A rubber bellows seals the moving cutting unit of a robot mower to the underside of its tub, and this part holds the bellows' outer flange against the tub. Take the unit's upright axis and the tub's downward-facing seat as datum. The seat lies in a recess of 69 mm radius and has eight cored holes of 2.3 mm on a radius of 62 mm, the first at 22.5 degrees. The flange is 1 mm thick, with 6.3 mm holes at the same places and a bead on a radius of 56.5 mm that stands 1.6 mm from the seat and wants a quarter of squeeze. Inward of the flange the bellows turns upward, at a radius of 44.5 mm. At its highest, the cutting unit's guard comes within 8.6 mm of the seat. Wet clippings and hose water reach it. We need 20,000 a year.

The squeeze must not depend on how hard someone drives the screws. So the ring has eight posts, 6 mm across and 1.2 mm tall, that pass through the flange's holes and land on the tub. The 1.6 mm bead is then pressed to 1.2 mm, which is the quarter it wants.

Between screws the ring spans 2 x 62 x sin 22.5 = 47 mm and must stay flat there, so I use PP-GF30, 3 mm thick and 23 mm wide. It doesn't rust in wet grass, and moulding forms the posts for nothing.

Ring and posts take 4.2 mm under the seat. Screw heads add about 2.4 mm, which leaves 2 mm to the guard at the highest setting. The outside radius of 68.4 mm drops into the recess with 0.6 mm to spare, and the bore's radius of 45.5 mm backs the flange to within 1 mm of the bellows' upward turn.

CAD program (build123d, mm):

```python
"""Clamp ring, as fitted: the origin lies on the lawn under the cutting unit's axis, z up, and the tub's seat is at z = 86."""

import math
from build123d import *

def polar(r, angle, x=0.0, y=0.0):
    return x + r * math.cos(math.radians(angle)), y + r * math.sin(math.radians(angle))


LEAN = math.tan(math.radians(0.6))  # draft of the posts; the screw holes are straight
SMALL_CLEAR = 3.3
BEAD_GAP = 1.2
FOLD_R = 44.5
SEAT_Z = 86
SEAT_R = 69
CLAMP_SCREWS = [polar(62, 22.5 + 45 * k) for k in range(8)]


def post(x, y, root, tip, d, lean=LEAN):
    """A boss or core pin along z: d across at its tip, and wider toward its root."""
    way, length = math.copysign(1, root - tip), abs(root - tip)
    place = Plane((x, y, tip), z_dir=(0, 0, way))
    return Solid.make_cone(d / 2, d / 2 + lean * length, length, place) if lean else Solid.make_cylinder(d / 2, length, place)


def bore(x, y, z0, z1, d):
    return post(x, y, z0, z1, d, 0)


def turned(profile, x=0.0, y=0.0):
    """The body of revolution of (r, z) points about an upright axis; a third number is that corner's radius."""
    face = Face(Wire.make_polygon([(x + r, y, z) for r, z, *_ in profile]))
    for r, z, radius in (point for point in profile if len(point) > 2):
        face = face.fillet_2d(radius, face.vertices().sort_by_distance((x + r, y, z))[:1])
    return Solid.revolve(face, 360, Axis((x, y, 0), (0, 0, 1)))


face = SEAT_Z - BEAD_GAP
with BuildPart() as ring:
    add(turned([(FOLD_R + 1, face), (SEAT_R - 0.6, face), (SEAT_R - 0.7, face - 3), (FOLD_R + 1.1, face - 3)]))
    add([post(x, y, face - 1, SEAT_Z, 6) for x, y in CLAMP_SCREWS])  # they set the squeeze of the bellows
    add([bore(x, y, face - 4, SEAT_Z + 1, SMALL_CLEAR) for x, y in CLAMP_SCREWS], mode=Mode.SUBTRACT)

result = ring.part
```
